Cross-member under a wheelchair's seat pan, where the thrusts of its actuators meet. Datum: the seat's middle (x), the seat rails' front end (y, rearward) and the pan's underside.

The pan is 5 mm 6061. Two lengthwise spars have their inner faces at x ±95. In the middle, two cheeks at x ±12 straddle this part and will be cut to suit it. They hold the leg rest's actuator on a pin at y 207 and the backrest's at y 275, both 32 mm below the pan. The actuators' eyes have a radius of 14 mm. A pair of ribs from the tilt actuator, at x 62, butts against its front.

Worst load: 8 kN along the seat through the cheeks, when the rider's full weight stands on a footplate. Three a year, painted with the seat.

Between the two actuators' eyes there are 275 - 207 - 28 = 40 mm. A 35 mm square tube fits: from y 222 to 257 it clears the front eye by 1 mm and the rear one by 4.

The 8 kN comes in through the cheeks, 4 kN each, 83 mm from the spars: 332 N m. With a 3 mm wall the tube has 3,780 mm³, so it sees 88 MPa even if the pan takes nothing. The pan is welded along it and is stiff in the thrust's direction, so the true figure is lower. An open channel would twist, because the pins lie below the pan.

It is 6061-T6, as the pan is, for welding. I saw it square to 190 mm, exactly the distance between the spars, so that both ends can be welded to them. It needs no holes.

The model, in CadQuery:

```python
"""Seat brace. Spans the inner spars, and takes the thrust of the three actuators.

The origin is the tube's own middle, which lies in the seat at x 0, y 239.5 and 17.5 below the pan's underside.
"""

import cadquery as cq

FORK_GAP = 18
FORK_PLATE = 6
FORK = FORK_GAP + 2 * FORK_PLATE
BEAM = 35
BEAM_WALL = 3
SPAR_X = 110


def box_tube(width, height, half):
    """Lies along x."""
    return (
        cq.Workplane("YZ")
        .rect(width, height)
        .rect(width - 2 * BEAM_WALL, height - 2 * BEAM_WALL)
        .extrude(half, both=True)
    )


beam = box_tube(BEAM, BEAM, SPAR_X - FORK / 2)

result = beam
```
